Eight of these a year, all for one combat robot. Each is a stand-off welded to the outside of a 3 mm steel cheek. Six hold the two motor plates, three to a plate, and two hold the clips of an oil tank. I want one piece for both jobs.

Measure from the cheek's outer face. The cheek has a 10.3 mm hole at each place. A motor plate's inner face is 72 mm out; the plate is 10 mm thick, with a socket 14.1 mm wide and 3 mm deep over each stand-off, and a 6.6 mm hole through the rest. The tank clips have 3 mm ears with 6.6 mm holes, and lie 75 mm out. The plates come off for service, and they serve as the jig while their six stand-offs are welded. A hard hit puts up to 500 N sideways on the outer end.

Both jobs put the outer end 75 mm from the cheek: the motor plate's socket swallows 3 mm, and the clip lies on the end face. So one length does for all eight.

The post is turned from 14 mm bright S355 bar, which welds well to the cheek. A 10 mm spigot, 3 mm long, drops into the cheek's hole and ends flush inside. Its shoulder sets the post square, and the motor plates' sockets hold six of the outer ends in place during welding.

As a plain cantilever, 500 N × 75 mm = 37.5 N m on a 14 mm section of 269 mm³ gives 139 MPa, well under 355.

The outer end is tapped M6, 21 mm deep. A 25 mm screw through the 7 mm left under the socket enters 18 mm. Chamfers of 0.5 mm lead the ends in.

The model, in FreeCAD:

```python
"""Post."""

import FreeCAD as App
import Part
from FreeCAD import Vector

LEAD_IN = 0.5  # chamfer on bores and shaft ends
CHEEK_T = 3
POST_D, POST_L, POST_SPIGOT, POST_THREAD = 14, 75, 10, 21


def mouths(piece):
    """The round edges of both end faces."""
    ends = (-CHEEK_T, POST_L)
    return [e for e in piece.Edges
            if isinstance(e.Curve, Part.Circle)
            and any(abs(e.CenterOfMass.z - z) < 1e-4 for z in ends)]


spigot = Part.makeCylinder(POST_SPIGOT / 2, CHEEK_T, Vector(0, 0, -CHEEK_T))
post = Part.makeCylinder(POST_D / 2, POST_L).fuse(spigot).removeSplitter()
post = post.makeChamfer(LEAD_IN, mouths(post))
post = post.cut(Part.makeCylinder(6 / 2, POST_THREAD, Vector(0, 0, POST_L - POST_THREAD)))

result = post
Part.show(result)
```
